An M8 screw runs through a robot's elbow and clamps its bearings. We need the piece between the screw's head and the nearer bearing.

Zero is that bearing's outer side; distances run outward.
- Bearing 10 × 19 × 5: press on its inner ring only, which ends at about Ø13.
- The elbow's hollow axle, Ø9.98, sticks out 4.5 mm and must not bottom.
- A plastic cheek, from 0.5 to 10 mm, has a 12 mm hole. Your piece slides in from outside and carries the cheek without noticeable play.
- A cover disc with a 12.3 mm hole fills 10 to 11 mm. Above that it has a recess, Ø14.8 and 1 mm deep, and you hold the disc down.
- The screw's head is Ø13. Tightened to 4 N m, it leaves 2 kN on the bearing rings.

Ten a year.

The 2 kN has to pass through this piece and stay there, so it is metal: aluminium, turned from bar in small numbers.

The body is Ø11.96, which slides into the cheek's 12 mm hole with 0.04 mm of play and stays on the bearing's inner ring. A 10 mm counterbore, 5 mm deep, slips over the axle and leaves 0.5 mm beyond its end, so the force reaches the ring and not the axle.

What presses on the ring is a rim between Ø10 and Ø11.96, 34 mm² in area: 2,000 / 34 = 59 MPa. Aluminium takes that easily; a printed bush would creep.

The outer end has a flange, Ø14.5 and 1 mm thick. It lies in the cover's recess, holds the cover and is wider than the screw's head. The screw passes through an 8.2 mm bore. A sharp outer edge there would keep the head from sitting flat, because the fillet under an M8 socket head reaches up to Ø9.2. That edge therefore has a 0.6 mm chamfer, to Ø9.4.

The part in FreeCAD (millimetres):

```python
"""Elbow bush. Slides through the near cheek onto the axle's end, and bears on the inner ring.

z runs outward from the middle of the arm; the brief's zero, the bearing's outer side, is at z = 7.5.
"""

import FreeCAD as App
import Part
from FreeCAD import Vector

GAP = 0.5  # between printed faces that move past each other
B6800 = (10, 19, 5)
ARM_HALF = 17.5
CHEEKS = (-14, 8)
CAP_T = 4.5
DISH_DEPTH = 2.5
AXLE_NECK_D, AXLE_FLANGE, AXLE_BORE, AXLE_END = 12, (14.5, 1), 8.2, 12  # axle and bush take the elbow screw's pull, metal on metal
BUSH_PLAY = 0.04
HEAD_RELIEF = 0.6  # chamfer that clears the fillet under the screw's head, up to 9.2 across
CAP_SEAT = ARM_HALF + CAP_T - DISH_DEPTH
DISC_Z = (CHEEKS[0] + GAP, CHEEKS[1] - GAP)


def barrel(d, z0, z1):
    """A boss or a bore between two heights."""
    return Part.makeCylinder(d / 2, abs(z1 - z0), Vector(0, 0, min(z0, z1)))


bush = barrel(AXLE_FLANGE[0], CAP_SEAT - AXLE_FLANGE[1], CAP_SEAT)
bush = bush.fuse(barrel(AXLE_NECK_D - BUSH_PLAY, DISC_Z[1], CAP_SEAT)).removeSplitter()
bush = bush.cut(barrel(B6800[0], DISC_Z[1], AXLE_END + GAP))
bush = bush.cut(barrel(AXLE_BORE, DISC_Z[1], CAP_SEAT))
rim = [
    e
    for e in bush.Edges
    if isinstance(e.Curve, Part.Circle)
    and abs(e.Curve.Radius - AXLE_BORE / 2) < 1e-4
    and abs(e.Curve.Center.z - CAP_SEAT) < 1e-4
]
bush = bush.makeChamfer(HEAD_RELIEF, rim)  # the bore's outer edge only

result = bush
Part.show(result)
```
